The left thigh of a walking toy robot has an inner half that carries the leg and an outer half, this piece, which closes it last, after a 3 mm link pin has been pushed in from the side. Measured outward from the leg's middle, the halves meet at 6.5 mm; the link pin is fixed to the torso 10 mm behind the hip axis and ends at 10.5, a leg link on it ends at 6.3, and the hip pin ends at 8.5, while the thigh swings 6.9° each way about the hip and should stop soon after that if it is forced. The inner half offers three sockets for 2.4 mm pegs, the shin's top lies 29 mm below the hip, the hanging forearm leaves 17 mm of room, and 100,000 are needed a year.

Walking puts no leg load on this piece, so it can be a lid: an ABS shell of 2 mm, moulded in a plain two-plate tool and cemented on. Three 2.4 mm pegs, 3 mm long, locate it.

Its one working feature is a boss behind the hip. The boss ends 0.2 mm from the leg link and keeps it on its pin. The hole in it is 5.9 mm wide, which leaves the pin 1.45 mm all round. A swing of 6.9° needs 10 × sin 6.9° = 1.2 mm, so a forced leg meets the pin about 1° past its stroke. The hole runs on until 2 mm of wall is left, its floor sloping with the shell. A floor at 10.8 mm, just beyond the pin's end, would leave the boss solid from there to the outer face, nearly 4 mm thick on a 2 mm shell, with a sink mark on the thigh's outer side. The sloping floor still keeps the pin in: the pin can slide about 1.4 mm before its rear edge meets it, and its other end then still stands 10.5 − 1.4 − 6.3 = 2.8 mm beyond the link there.

The shell bulges to about 16 mm from the leg's middle, which clears the forearm.

CAD program (CadQuery, mm):

```python
"""Left thigh outer.

x counts outward from the leg's middle; y runs to the rear.
Heights are above the floor until the end, when the origin moves up to the hip axis.
"""

from itertools import accumulate
from math import cos, hypot, radians, sin, tan
import cadquery as cq

HIP_Z = 109
LINK_Y = 10  # the parallel link lies this far behind hip and ankle
WALL = 2
DRAFT = 0.6
PEG_D = 2.4
PEG_L = 3


def post(at, d, start, end, draft=DRAFT):
    """A drafted round post along x; at is (y, z)."""
    length = end - start
    return cq.Solid.makeCone(d / 2, d / 2 - length * tan(radians(draft)), length, cq.Vector(start, *at), cq.Vector(1, 0, 0))


def peg(at, d, start, end, lead=0.3, draft=DRAFT):
    """A pin toward -x with a lead-in chamfer at its end."""
    r = d / 2 - (start - end - lead) * tan(radians(draft))
    return (
        cq.Workplane("XY", origin=(0, *at))
        .polyline([(start, 0), (start, d / 2), (end + lead, r), (end, r - lead), (end, 0)])
        .close()
        .revolve(360, (0, 0, 0), (1, 0, 0))
    )


def curve(rows, column):
    """A smooth curve through one column of the rows, which never overshoots them."""
    ts, vs = [r[0] for r in rows], [r[column] for r in rows]
    rates = [(vs[k + 1] - vs[k]) / (ts[k + 1] - ts[k]) for k in range(len(ts) - 1)]
    slopes = [rates[0], *(2 * p * q / (p + q) if p * q > 0 else 0 for p, q in zip(rates, rates[1:])), rates[-1]]

    def value(t):
        t = min(max(t, ts[0]), ts[-1])
        k = max(i for i in range(len(ts) - 1) if ts[i] <= t)
        h = ts[k + 1] - ts[k]
        s = (t - ts[k]) / h
        return (1 + 2 * s) * (1 - s) ** 2 * vs[k] + s * (1 - s) ** 2 * h * slopes[k] + s * s * (3 - 2 * s) * vs[k + 1] + s * s * (s - 1) * h * slopes[k + 1]

    return value


def quarter(rim, crown, corner, n, lean=0.025):
    """A quarter of a section, from the parting line to the crown. n: 2 is an ellipse, 5 nearly square."""
    k = (8 * 2 ** (-1 / n) - 4) / 3
    inward = (crown - corner).normalized() * min(lean * k * (corner - rim).Length, 0.3 * (crown - corner).Length)
    return cq.Edge.makeBezier([rim, rim + (corner - rim) * k + inward, crown + (corner + inward - crown) * k, crown])


def hull(rows, wall=0, n=2, level=0, sections=16):
    """Half of a sculpted body, outward of its parting level. Rows: (height, from, to, outward).
    With a wall it is the room inside; a negative wall gives a larger body."""
    lines = [curve(rows, c) for c in (1, 2, 3)]
    first, last = rows[0][0] + wall, rows[-1][0] - wall
    ball = [(wall * sin(radians(a)), wall * cos(radians(a))) for a in range(-80, 81, 10)]
    pick = min if wall >= 0 else max
    fine = [(t, *(s * pick(s * f(t + dt) - dw for dt, dw in ball) for f, s in zip(lines, (-1, 1, 1)))) for t in (first + (last - first) * k / 240 for k in range(241))]
    fine = [r for r in fine if r[3] > 0.4 and r[2] - r[1] > 2]
    run = [0, *accumulate(hypot(b[0] - a[0], max(abs(q - p) for p, q in zip(a[1:], b[1:]))) for a, b in zip(fine, fine[1:]))]
    even = [fine[min(range(len(run)), key=lambda i: abs(run[i] - run[-1] * k / (sections - 1)))] for k in range(sections)]
    base, wires = -0.6 - 0.2 * wall, []
    for t, u0, u1, h in even:
        tilt = 0.02 * (even[0][0] + even[-1][0] - 2 * t) / (even[-1][0] - even[0][0])  # draft on the end faces
        point = lambda u, w: cq.Vector(level + w, u, t + tilt * w)
        middle = (u0 + u1) / 2
        arcs = [quarter(point(u, base), point(middle, h), point(u, h), n) for u in (u0, u1)]
        wires.append(cq.Wire.assembleEdges([*arcs, cq.Edge.makeLine(point(u1, base), point(u0, base))]))
    return cq.Workplane(obj=cq.Solid.makeLoft(wires))


THIGH_PARTING = 6.5  # the seam lies off the middle, so that one half carries the leg
THIGH = [(80.1, -24, 16.3, 8), (90, -25, 16, 8.4), (94.5, -25, 16, 8.6), (99, -24.5, 16, 8.9), (110, -22, 16, 9.4), (116, -19.5, 14.8, 9.4),
         (121, -16, 12, 8.9), (125, -11.5, 8, 7.3), (127.3, -7, 4.5, 4.8), (128.4, -3.5, 1.5, 2.5)]  # height, front, back, outward
THIGH_BULGES_Y = (-13, 7.6)
THIGH_BULGE_Z = 111
THIGH_BULGE_R = 10.7
THIGH_PEGS = [(-13, 112), (-16, 87), (2, 88)]


def thigh_hull(wall=0):
    return hull(THIGH, wall, n=3.2, level=THIGH_PARTING, sections=20)


def thigh_bulge(y, wall):
    return cq.Solid.makeCone(
        THIGH_BULGE_R - wall, THIGH_BULGE_R - 0.3 - wall, 3 - wall,
        cq.Vector(THIGH_PARTING - 0.4, y, THIGH_BULGE_Z), cq.Vector(1, 0, 0),
    )


start = THIGH_PARTING - 0.4
link = (LINK_Y, HIP_Z)

# plate behind the knee
plate = (
    cq.Workplane("YZ", origin=(start, 0, 0))
    .center((9 + 20) / 2, (80.7 + 87.5) / 2)
    .rect(20 - 9, 87.5 - 80.7)
    .extrude(3.4, taper=DRAFT)
    .intersect(thigh_hull(-0.7))
)

outside = thigh_hull()
for y in THIGH_BULGES_Y:
    outside = outside.union(thigh_bulge(y, 0))
outside = outside.union(plate)

room = thigh_hull(WALL)
for y in THIGH_BULGES_Y:
    room = room.union(thigh_bulge(y, WALL))

# a tube on the shell, whose wall keeps the link pin in
tube = cq.Workplane(obj=post(link, 8.4, THIGH_PARTING - 0.5, 20, -DRAFT)).cut(post(link, 5.9, THIGH_PARTING - 1, 21))
room = room.cut(tube)
for p in THIGH_PEGS:
    room = room.cut(post(p, PEG_D + 1.2, THIGH_PARTING - 0.5, THIGH_PARTING + 45, -DRAFT))

outward = cq.Workplane("YZ", origin=(THIGH_PARTING, 0, 0)).rect(600, 600).extrude(300)
thigh = outside.intersect(outward).cut(room)
for p in THIGH_PEGS:
    thigh = thigh.union(peg(p, PEG_D, THIGH_PARTING + 0.5, THIGH_PARTING - PEG_L))

result = thigh.translate((0, 0, -HIP_Z))
```
